- Job: roof over one track of a panel-washing robot, keeping hands and spray off the moving belt.
- Datum: x from mid-length of the body, y outward from its centreline, z up from the frame's top face.
- It rests on the frame: the tub's flange from y 194, end flanges, and a side flange whose edge is at y 341.
- M4 nuts in the end flanges: x ±317, y 222 and 300.
- A carrying handle stands on it at x ±60, y 334. Its M5 screws come up through the side flange; each handle lifts 200 N.
- Corner plates begin at x ±305, with outer faces at y 345.
- Lid seals need the end flange free beyond x 326 and a flat seat inside y 201.
- The belt's top run is 10 mm below the frame's top, y 242 to 317.
- Outdoors, hosed down, knocked in vans.
- 400 a year, for left and right sides.

A flat roof with one folded edge does this job, so it is 2 mm 5052 sheet, laser cut, bent once and powder coated. The top is 652 mm long and stops at x ±326 to leave the seal's ledge free. The outer edge folds down 14 mm and covers the 2 mm gap outside the side flange, so water runs off past the joint. That lip ends at x ±303, 2 mm short of the corner plates.

Four 4.5 mm holes take the M4 screws and two 5.5 mm holes the handle screws. The handle's pull goes through its screws into the side flange below; the sheet is only clamped between them. Everything is symmetrical about mid-length, so the same piece, turned half round, fits the other side.

The model, in CadQuery:

```python
"""Track cover. Here z counts up from the glass the robot drives on, so the frame's top face lies at z 122."""

import cadquery as cq

SIDES = (-1, 1)  # left, right; also front, rear
SHEET = 2
CLEAR = {3: 3.4, 4: 4.5, 5: 5.5, 6: 6.6, 8: 8.4}
BODY_Y = 345
DECK_Z = 122
COVER_Z = DECK_Z + SHEET
RETURN_X = 305  # edge of the end panels' flanges
FLANGE_X = RETURN_X - SHEET
TUB_Y = 196.5
TUB_T = 2.5
TUB_IN = TUB_Y - TUB_T
LIP_Z, COVER_X = 110, 326
DECK_SCREWS = [(s * 317, y) for s in SIDES for y in (222, 300)]
HANDLE_X = 60
HANDLE_Y = 334

# folded sheet, bent with an inner radius of one sheet thickness
folded = (
    cq.Workplane("YZ")
    .moveTo(TUB_IN, COVER_Z)
    .lineTo(BODY_Y - 2 * SHEET, COVER_Z)
    .radiusArc((BODY_Y, COVER_Z - 2 * SHEET), 2 * SHEET)
    .lineTo(BODY_Y, LIP_Z)
    .lineTo(BODY_Y - SHEET, LIP_Z)
    .lineTo(BODY_Y - SHEET, DECK_Z - SHEET)
    .radiusArc((BODY_Y - 2 * SHEET, DECK_Z), -SHEET)
    .lineTo(TUB_IN, DECK_Z)
    .close()
    .extrude(FLANGE_X, both=True)
)

deck = cq.Workplane("XY", origin=(0, TUB_IN, DECK_Z)).box(
    2 * COVER_X, BODY_Y - 2 * SHEET - 1.5 - TUB_IN, SHEET, centered=(True, False, False)
)

cover = (
    folded.union(deck)
    .copyWorkplane(cq.Workplane("XY", origin=(0, 0, COVER_Z)))
    .pushPoints(DECK_SCREWS)
    .hole(CLEAR[4], SHEET)
    .pushPoints([(s * HANDLE_X, HANDLE_Y) for s in SIDES])
    .hole(CLEAR[5], SHEET)
)

result = cover
```
